Inner half of a two-legged toy robot's right leg and foot, 100,000 a year. Distances are from the hip axis and the robot's middle plane. The outer half meets it 43 mm from the middle; its five screw bosses, 5.2 mm across, end at 38.8 and stand 33 ahead and 8 below, 8 behind and 22 above, 22 ahead and 35 below, 12 behind and 23 below, and 37.2 behind and 55 below. The torso's flank ends at 29.5. From a connector that turns in the flank come two posts, 5.5 mm thick with 10.4 x 1.8 mm keys, 5.5 above and below the axis, with a 4.3 x 3.2 mm lead plug between them. A spring 6 mm across and 12 long, centred 28 from the middle and 15.5 ahead, lies partly in the flank. An arc slot in the flank, 17 behind, must limit the swing to 10 degrees each way against 1 N m. In the foot lie a gear case, 58.7 x 23 x 13 mm, from 23.6 outward and from 31.3 ahead to 27.4 behind, centred 51.5 below, with three screw heads, 4.2 mm across and 1.8 high, on its inner face, one 28.8 ahead and 51.5 below and two 24.9 behind, 42.6 and 60.4 below, and a motor that reaches on into the outer half, a 33.7 mm wheel, 37.2 to 44.8 from the middle, 16 behind and 51.5 below, and a 24 mm wheel, 39.2 to 46.8 from the middle, on a 2 mm axle 46 ahead and 56 below. Round that axle, about 34 to 35.5 from the middle, sits an ear of the toe cap, 1.4 mm thick with a 4.85 mm hole. The robot falls 0.9 m.

This half is the tray that everything in the leg is laid in, so it gets the seats. A bed in the foot takes the gear case with about 0.1 mm of play, a boss holds the free wheel's axle, and windows in the sole let both wheels through.

I mould it in ABS: 3 mm walls on the thigh, which takes the knocks, and 2 mm on the foot. The thigh's face stands 30 mm from the middle, 0.5 mm off the flank. Two holes and key slots receive the hip posts, and an opening between them passes the plug. The spring reaches 1 mm into this face; its pocket is 1.3 mm deep, so it can't float off its seats.

A lug, 3 x 9 mm, runs in the flank's slot. One newton metre at 17 mm is 59 N, or 2.2 MPa in shear. Five screws enter from this side, which faces the other leg. Only the well 8 behind and 22 above lies wholly behind the flank; a cemented stud shuts the one 22 ahead and 35 below.

The part in build123d (millimetres):

```python
"""Right leg inner, drawn as a left one and mirrored at the end.
x runs from the robot's middle plane, y backward from the hip axis and z up from the floor; the hip axis lies at z = 68."""

import math
from functools import cache
from build123d import *

WALL = 2  # of shells
STOUT = 3  # of the thigh, the shin and the torso's flank, which take the knocks of a fall
DRAFT = math.tan(math.radians(1.5))
FINE_DRAFT = math.tan(math.radians(0.7))  # on ribs, bosses and bores
CORE_DRAFT = math.tan(math.radians(0.55))  # on core pins
SHUT_OFF = math.tan(math.radians(5))  # on the edges of windows and seams, where the mould's halves shut on each other
CORNER, ROOT = 0.8, 0.6  # inside radii: between the walls of a shell; at the roots of ribs and bosses, and in the gear case's bed
SUNK = 0.05  # how far a rounded root runs into the faces that it joins
S = "smooth"  # marks a point of an outline that the curve runs through without a corner
BIG = dict(d=2.6, long=8, head=4.9, pilot=2.1, clear=2.8, boss=5.2)
SMALL = dict(d=2.2, long=6.5, head=4.2, pilot=1.7, clear=2.4, boss=4.4)
SPIGOT = 1.2  # a boss enters its mate's socket this far
WELL = 2.6  # a boss with a screw's well is this much thicker than its mate
SEAT = 1.5  # plastic under a screw's head
MODULE = 0.5
PINION_TEETH = 10
WHEEL_TEETH = 36
STAGE = MODULE * (PINION_TEETH + WHEEL_TEETH) / 2
OUTPUT = 3 * STAGE
CASE_FRONT = -12.8
CASE_BACK = OUTPUT + 11.4
CASE_HALF = 11.5
CASE_THICK = 13
CASE_SCREWS = [(-10.3, 0), (OUTPUT + 8.9, 8.9), (OUTPUT + 8.9, -8.9)]
PIN = 2
LEG_SEAM, LEG_INSIDE, FOOT_INSIDE, SOLE = 43, 30, 21.5, 2.8
HIP, ANKLE = (0, 68), (14, 28)
THIGH = [(-34, 37), (-39, 47, S), (-42.5, 58), (-38, 73, S), (-27, 86, S), (-9, 96.5, S), (14, 101), (9, 66), (-4, 37)]
HAUNCH = [(-12, 46), (-12, 88), (12, 98), (22, 93, S), (27.5, 84, S), (29, 73, S), (26, 61, S), (19, 50), (8, 41)]
SHIN = [(-32.5, 22), (-32.5, 50), (-3, 56), (-3, 22)]
STRUT = [(-12, 20), (-12, 58), (14, 54), (22, 49), (23, 45), (19.5, 38), (19.5, 20)]
HEEL = [(-9, 3.1), (-9, 34), (24.5, 34), (30, 29.6), (36.5, 24.5, S), (41.5, 16, S), (44, 7), (42, 5), (32.4, 5), (32, 3.1)]
FOOT_FRONT = [(-53, SOLE), (-42, 29), (-36.5, 29), (-35, 31)]
FOOT_OUTER = [*FOOT_FRONT, (-4, 31), (6, 13), (22, 13), (25, SOLE)]
FOOT_INNER = [*FOOT_FRONT, (29.8, 31), (31, SOLE)]
FOOT_PLAN = [(10, -60), (58, -60), (63.5, -46), (60.5, -9), (49, 34), (10, 34)]  # (x, y) at the sole
LEAD_BOX = [(-31, 24), (-10, 24), (-10, 41), (-31, 41)]
ANKLE_RING = 8
ANKLE_BLOCK = [(11.5, 12.4), (20, 12.4), (20, 19.4), (11.5, 19.4)]
HIP_BEZEL, ANKLE_BEZEL = 59, 50.5  # x of the faces of the outer half's round pads
HAUNCH_RIBS = (62, 67.5, 73)
LEG_JOINT = 40  # x where the halves' bosses meet
LEG_SCREWS = [((-33, 60), 54), ((8, 90), 53), ((-22, 33), 51.5), ((37.2, 13), 46.4), ((12, 45), 48)]  # place, x of the pilot's floor
LEG_RIBS = ((0, 1), (1, 4), (2, 0), (4, 2))
LEG_RIB = 0.6 * STOUT
DRIVE_AXLE = (16, 16.5)
FREE_AXLE = (-46, 12)
WHEEL_WIDE = 7.6
TYRE = 2
WHEEL_WELL, WHEEL_WELL_SPAN, WHEEL_WINDOW = 17.5, (20, 85), 13.8  # room for the stretched tyre: radius and angles in the heel, half length in the sole
FOOT_CASE = FOOT_INSIDE + WALL + 0.1  # x of the gear case's lid
WHEEL_FACE = CASE_THICK + 0.6 + WHEEL_WIDE  # from the lid
AXLE_BOSS, FREE_AXLE_LONG = 4.6, 24
TOE_EAR = (7.6, 9)
HIP_POSTS = 5.5
HIP_SPRING = dict(wire=0.5, outer=6, active_coils=5, free_length=17.2, fitted_length=12)
HIP_SPRING_ARM, HIP_KEY = 15.5, (5.2, 1.8)  # key: half its length, its thickness
HIP_SPRING_POCKETS = (1.5, 1.3)  # depth in the connector and in the leg: their floors keep the spring's ends on all three seats
STOP_LUG = (3, 9)
HIP_STOP = (17, 0)
FLANK_X = 29.5
FLANK_INSIDE = FLANK_X - STOUT
SEAM_DEEP = 0.4
X = Vector(1, 0, 0)
Z = Vector(0, 0, 1)


def contour(points, plane):
    """A closed outline on a plane: straight from corner to corner, curved through the points marked S."""
    edges, run = [], []
    for point in [*points, points[0]]:
        run.append(plane.from_local_coords(point[:2]))
        if len(point) == 2 and len(run) > 1:
            edges.append(Edge.make_spline(run, parameters=list(range(len(run)))) if len(run) > 2 else Edge.make_line(*run))
            run = run[-1:]
    return Wire(edges)


def inset(points, by):
    """The same outline, further in."""
    pairs = list(zip(points, [*points[1:], points[0]]))
    hand = math.copysign(1, sum(a[0] * b[1] - a[1] * b[0] for a, b in pairs))
    normals = [Vector(a[1] - b[1], b[0] - a[0]).normalized() * hand for a, b in pairs]
    moves = [(m + n) * (by / max(1 + m.dot(n), 0.3)) for m, n in zip([normals[-1], *normals], normals)]
    return [(p[0] + v.X, p[1] + v.Y, *p[2:]) for p, v in zip(points, moves)]


def both_sides(half):
    """A whole outline from its half at u >= 0."""
    return [*half, *((-p[0], *p[1:]) for p in reversed(half) if p[0])]


def rectangle(u0, u1, v0, v1):
    return [(u0, v0), (u1, v0), (u1, v1), (u0, v1)]


def polar(centre, radius, angle):
    return centre[0] + radius * math.cos(math.radians(angle)), centre[1] + radius * math.sin(math.radians(angle))


def arc(centre, radius, start, end, steps=4):
    return [(*polar(centre, radius, start + (end - start) * k / steps), *([S] if 0 < k < steps else [])) for k in range(steps + 1)]


def seam(points, wide=0.6):
    """The outline of a narrow band along an open line."""
    spots = [Vector(p[:2]) for p in points]
    ways = [((b - p).normalized() if b != p else Vector()) + ((p - a).normalized() if a != p else Vector()) for a, p, b in zip([spots[0], *spots], spots, [*spots[1:], spots[-1]])]
    edge = lambda hand: [(*tuple(spot + way.normalized().cross(Z) * (hand * wide / 2))[:2], *p[2:]) for p, spot, way in zip(points, spots, ways)]
    return [*edge(1), *edge(-1)[::-1]]


def side(x):
    """The plane at x, with outlines as (y, z)."""
    return Plane.YZ.offset(x)


def prism(points, plane, start, end, draft=0.0):
    """An outline extruded from start to end; with draft it narrows on the way."""
    if not draft:
        return Solid.extrude(Face(contour(points, plane.offset(start))), plane.z_dir * (end - start))
    return Solid.make_loft([contour(points, plane.offset(start)), contour(inset(points, draft * abs(end - start)), plane.offset(end))], True)


def hollowed(steps, wall):
    """Steps (depth, inset) of a surface that lies a wall further in; a small bevel vanishes there."""
    inner = [(0, steps[0][1] + wall), *inset([(-99, steps[0][1]), *steps[1:], (steps[-1][0], 99), (-99, 99)], wall)[1:len(steps)]]
    return [step for step, after in zip(inner, [*inner[1:], (99, 99)]) if after[0] > step[0]]


def terraced(points, plane, steps, wall=0.0, way=1):
    """A faceted pad: the outline on the plane, then at each (depth, inset). With wall: the room inside it."""
    steps = hollowed([(0, 0), *steps], wall) if wall else [(0, 0), *steps]
    return Solid.make_loft([contour(inset(points, by), plane.offset(way * depth)) for depth, by in steps], True)


def rod(at, way, d, length, draft=0.0):
    """A cylinder of diameter d at its start; with draft it widens on the way."""
    plane = Plane(at, z_dir=way)
    return Solid.make_cone(d / 2, d / 2 + draft * length, length, plane) if draft else Solid.make_cylinder(d / 2, length, plane)


def turned(points, at=(0, 0, 0), way=Z):
    """An outline (radius, height) revolved about an axis."""
    return Plane(at, z_dir=way) * Solid.revolve(Face(contour(points, Plane.XZ)), 360, Axis.Z)


def rib(a, b, plane, top, root, thick=1.1):
    """A rib from a to b, standing along the plane's normal; it thickens toward its root."""
    across = Vector(a[1] - b[1], b[0] - a[0]).normalized() * (thick / 2)
    return prism([(p[0] + k * across.X, p[1] + k * across.Y) for p, k in ((a, 1), (a, -1), (b, -1), (b, 1))], plane, top, root, -FINE_DRAFT)


def united(*solids):
    return solids[0].fuse(*solids[1:])


def round_floor(room, way, radius):
    """A room with the edges of its furthest face along that way rounded."""
    return room.fillet(radius, room.faces().sort_by(Axis((0, 0, 0), way))[-1].edges())


def cove(half):
    """Half the section (across, height) of the rounded root of a rib or boss; its ends run out just under the floor and the flank."""
    centre = (half + ROOT - SUNK, ROOT - SUNK)
    return [(0, -1), (centre[0], -1), *arc(centre, ROOT, 270, 180), (0, centre[1])]


def rib_root(floor, a, b, way, thick):
    """The root of a rib that stands along that way on a flat floor, and whose top runs from a to b."""
    normal = floor.normal_at()
    start, end = (top - way * ((top - floor.center()).dot(normal) / way.dot(normal)) for top in (a, b))
    plane = Plane(start, x_dir=way.cross(end - start), z_dir=end - start)
    slope = -normal.dot(plane.x_dir) / normal.dot(plane.y_dir)
    half = thick / 2 + FINE_DRAFT * (a - start).length
    return prism([(u, v + slope * u, *mark) for u, v, *mark in both_sides(cove(half))], plane, 0, (end - start).length)


def tie(a, b, way, deep, thick, d):
    """A rib whose top runs from the middle of one boss to that of another, rounded into both; it reaches that deep along the way."""
    half = (b - a).length / 2
    with BuildPart() as web:
        with BuildSketch(Plane((a + b) / 2, x_dir=b - a, z_dir=way)) as plan:
            Rectangle(2 * half, thick)
            with Locations((-half, 0), (half, 0)):
                Circle(d / 2)
            fillet([corner for corner in plan.vertices() if abs(corner.Y) > thick / 4], ROOT)
        extrude(amount=deep, taper=-math.degrees(math.atan(FINE_DRAFT)))
    return web.part


def screw_well(at, way, length, screw=BIG):
    """From the face at that point: the socket for the mating boss, the hole, and the well that the screw is sunk in."""
    socket, hole, well = screw["boss"] / 2 + 0.1, screw["clear"] / 2, screw["head"] / 2 + 0.25
    return turned([(0, -0.2), (socket + 0.15, -0.2), (socket, SPIGOT), (hole, SPIGOT), (hole, SPIGOT + SEAT), (well, SPIGOT + SEAT),
                   (well + FINE_DRAFT * length, length), (0, length)], at, way)


def barrel(at, way, r, deep, edge, wall=0.0):
    """A round pad with a bevelled edge, or the room inside it."""
    r, deep, edge = r - wall, deep - wall, max(edge - 0.6 * wall, 0.3)
    return turned([(0, 0), (r, 0), (r - DRAFT * deep, deep - edge), (r - edge - DRAFT * deep, deep), (0, deep)], at, way)


def leg_pads(way, wall=0.0):
    """The pads that make up the left leg's skin on one side of its seam (way 1: the outer), or the rooms inside them."""
    pad = lambda points, *steps: terraced(points, side(LEG_SEAM), steps, wall, way)
    stout = lambda points, *steps: terraced(points, side(LEG_SEAM), steps, wall and STOUT, way)
    disc = lambda centre, r, deep, edge: barrel((LEG_SEAM, *centre), X * way, r, deep, edge, wall)
    if way > 0:
        plan = Solid.make_loft([contour(inset(FOOT_PLAN, wall + by), Plane.XY.offset(z)) for z, by in ((0, 0), (34, 1.6))], True)
        return dict(thigh=stout(THIGH, (8.5, 0.3), (12, 4.2), (14.6, 13)), haunch=stout(HAUNCH, (4.5, 0.15), (8.8, 3), (11.6, 9)), shin=stout(SHIN, (7, 0.2), (11, 2.5)),
                    strut=stout(STRUT, (5, 0.15), (7, 1.6)), heel=pad(HEEL, (4.8, 0.15)), foot=(pad(FOOT_OUTER, (24, 0.5)) & plan).solid(),
                    ankle=disc(ANKLE, 12, ANKLE_BEZEL - LEG_SEAM, 1.2), hip=disc(HIP, 16.4, HIP_BEZEL - LEG_SEAM, 1.6))
    thigh, foot = LEG_SEAM - LEG_INSIDE, LEG_SEAM - FOOT_INSIDE
    return dict(thigh=stout(THIGH, (9, 0.3), (thigh, 3.2)), haunch=stout(HAUNCH, (8.5, 0.25), (thigh, 3)), shin=stout(SHIN, (11, 0.3)), strut=stout(STRUT, (9, 0.25), (11.5, 1.6)),
                heel=pad(HEEL, (10, 0.3), (12, 1.8)), foot=pad(FOOT_INNER, (foot, 0.4)), box=pad(LEAD_BOX, (foot + 0.4, 0.5)), ankle=disc(ANKLE, 12, 14, 1.2))


def leg_body(way):
    return united(*leg_pads(way).values())


def leg_trim(way):
    """Ribs behind the hip and the tab over the instep, on both halves."""
    trim = [terraced([(-34.5, 39.5), (-37.6, 39), (-39.6, 44), (-37, 45)], side(LEG_SEAM), [(6, 0.3)], way=way)]
    for z in HAUNCH_RIBS:
        back = 30 - 0.02 * (z - 74) ** 2
        steps = ((0, 0, 1.4), (4.9, 0.3, 1.3), (9.6, 3.4, 1.1), (12.6, 9.6, 0.9))
        trim.append(Solid.make_loft([contour(rectangle(14, back - by, z - half, z + half), side(LEG_SEAM + way * depth)) for depth, by, half in steps], True))
    return trim


def leg_openings(way):
    """Windows in the sole for both wheels and in the front for the toe cap's ears, and the well in the heel's wall that the tyre runs in."""
    rear = rectangle(DRIVE_AXLE[0] - WHEEL_WINDOW, DRIVE_AXLE[0] + WHEEL_WINDOW, 0, 6)
    front = [(-58, 0), (-58, 25), (-41, 25), (-41, 6), (-33.6, 6), (-33.6, 0)]
    ears = rectangle(-58, -41.5, 1, 16.8)
    reach = FOOT_CASE + WHEEL_FACE + 0.6 - LEG_SEAM if way > 0 else FOOT_CASE + CASE_THICK - LEG_SEAM
    well = [*arc(DRIVE_AXLE, WHEEL_WELL, *WHEEL_WELL_SPAN, 8), *arc(DRIVE_AXLE, WHEEL_WELL - TYRE, *WHEEL_WELL_SPAN[::-1], 8)]
    windows = [prism(window, side(LEG_SEAM), 0, deep, SHUT_OFF) for window, deep in ((rear, reach), (front, way * (WHEEL_WIDE / 2 + 0.8)), (ears, way * (TOE_EAR[1] + 0.3)))]
    return [*windows, prism(well, side(LEG_SEAM), reach, -way, -FINE_DRAFT)]


def axle_boss(way):
    """The boss for one end of the free wheel's axle, on which an ear of the toe cap sits, and its hole."""
    at = (LEG_SEAM + way * (WHEEL_WIDE / 2 + 0.4), *FREE_AXLE)
    return rod(at, way * X, AXLE_BOSS, 14.6 if way > 0 else 16.4, CORE_DRAFT), rod(at, way * X, PIN + 0.16, FREE_AXLE_LONG / 2 - WHEEL_WIDE / 2 - 0.2, -CORE_DRAFT)


HIP_POST_PLACES = [(HIP[0], HIP[1] + k * HIP_POSTS) for k in (1, -1)]


def stop_arc(centre, place, swing=(0, 0), room=0.0):
    """A stop lug seen along its joint's axis, or the slot in the flank that it sweeps."""
    (radius, middle), (wide, long) = place, STOP_LUG
    half = math.degrees((long + room / 5) / 2 / radius)
    start, end = middle - half + swing[0], middle + half + swing[1]
    return [*arc(centre, radius + wide / 2 + room, start, end, 6), *arc(centre, radius - wide / 2 - room, end, start, 6)]


def stop_lug(centre, place):
    return prism(stop_arc(centre, place), side(0), LEG_INSIDE + 0.5, FLANK_INSIDE + 0.2, CORE_DRAFT)


def leg_room(way, rooms, bosses, pairs, top):
    """The room in one half, from those of its pads. Bosses (place, x of the free end, diameter), and ribs up to x = top between pairs of screws, are rounded into each pad's floor."""
    lines = [(LEG_SCREWS[a][0], LEG_SCREWS[b][0]) for a, b in pairs]
    left = []
    for room in rooms:
        floor = room.faces().sort_by(Axis((0, 0, 0), way * X))[-1]
        x = floor.center().X
        roots = [rib_root(floor, Vector(top, *a), Vector(top, *b), -way * X, LEG_RIB) for a, b in lines]
        roots += [turned(cove(d / 2 + FINE_DRAFT * abs(x - end)), (x, *p), -way * X) for p, end, d in bosses]
        left.append(room.cut(*roots).solids().sort_by(SortBy.VOLUME)[-1] if floor.geom_type == GeomType.PLANE else room)
    ribs = [tie(Vector(top, *a), Vector(top, *b), way * X, 23, LEG_RIB, bosses[0][2] - 2 * SUNK) for a, b in lines]
    return united(*left).cut(*(rod((end, *p), way * X, d, 25, FINE_DRAFT) for p, end, d in bosses), *ribs)


def spring_window(half_wide):
    half = HIP_SPRING["fitted_length"] / 2
    return rectangle(HIP[0] - HIP_SPRING_ARM - half_wide, HIP[0] - HIP_SPRING_ARM + half_wide, HIP[1] - half, HIP[1] + half)


@cache
def make_left_leg_inner():
    boss, hole = axle_boss(-1)
    motor, top = DRIVE_AXLE[0] - OUTPUT, DRIVE_AXLE[1] + CASE_HALF + 0.15
    rooms = leg_pads(-1, WALL)
    rooms |= {name: round_floor(rooms[name], -X, CORNER) for name in ("shin", "foot", "box")}
    room = leg_room(-1, rooms.values(), [(p, LEG_JOINT, BIG["boss"] + WELL) for p, _ in LEG_SCREWS], LEG_RIBS, LEG_JOINT - 0.6)
    inside = [prism(inset(spring_window(4), -1.3), side(LEG_INSIDE), 3.3, 0, -DRAFT)]
    cradle = [((motor + CASE_FRONT - 0.15, DRIVE_AXLE[1]), (motor + CASE_FRONT - 5, DRIVE_AXLE[1])), *(((y, top), (y, top + 2.5)) for y in (-15, 20))]
    inside += [rib(a, b, side(0), FOOT_CASE + 6, FOOT_INSIDE) for a, b in cradle]
    bed = prism(rectangle(motor - 10, motor + CASE_BACK + 0.1, DRIVE_AXLE[1] - CASE_HALF - 0.05, 7), side(FOOT_CASE - 0.1), 0, 20, -CORE_DRAFT)  # of the gear case
    with BuildPart() as leg:
        add(leg_body(-1))
        add([*leg_trim(-1), stop_lug(HIP, HIP_STOP), prism(ANKLE_BLOCK, side(FOOT_INSIDE), 0.2, -0.5, 0.15)])
        add([prism(seam(arc(ANKLE, ANKLE_RING, *span, 6), 0.8), side(x), -1, SEAM_DEEP) for x, span in ((FOOT_INSIDE, (166, 374)), (LEG_SEAM - 14, (30, 150)))], mode=Mode.SUBTRACT)
        add(room.cut(*inside), mode=Mode.SUBTRACT)
        add([*leg_openings(-1), bed.fillet(ROOT, bed.faces().sort_by(Axis.X)[0].edges().sort_by(Axis.Z)[:1])], mode=Mode.SUBTRACT)
        add(boss)
        add([hole, *(screw_well((LEG_JOINT, *p), -X, 25) for p, _ in LEG_SCREWS)], mode=Mode.SUBTRACT)
        add([rod((FOOT_INSIDE - 1, motor + x, DRIVE_AXLE[1] + y), X, SMALL["head"] + 0.4, WALL + 1.05) for x, y in CASE_SCREWS], mode=Mode.SUBTRACT)
        add([rod((LEG_INSIDE - 1, *p), X, BIG["boss"] + 0.5, STOUT + 2) for p in HIP_POST_PLACES], mode=Mode.SUBTRACT)
        add([prism(inset(rectangle(y - HIP_KEY[0], y + HIP_KEY[0], z - HIP_KEY[1] / 2, z + HIP_KEY[1] / 2), -0.1), side(LEG_INSIDE), -1, STOUT + 1) for y, z in HIP_POST_PLACES], mode=Mode.SUBTRACT)
        add(prism(rectangle(HIP[0] - 2.5, HIP[0] + 2.5, HIP[1] - HIP_POSTS, HIP[1] + HIP_POSTS), side(LEG_INSIDE), -1, STOUT + 1), mode=Mode.SUBTRACT)  # for the leg's plug
        add(prism(spring_window(4), side(LEG_INSIDE), -1, HIP_SPRING_POCKETS[1]), mode=Mode.SUBTRACT)
    return leg.part


shape = make_left_leg_inner()

with BuildPart() as other:
    add(shape.mirror(Plane.YZ))

result = other.part
```
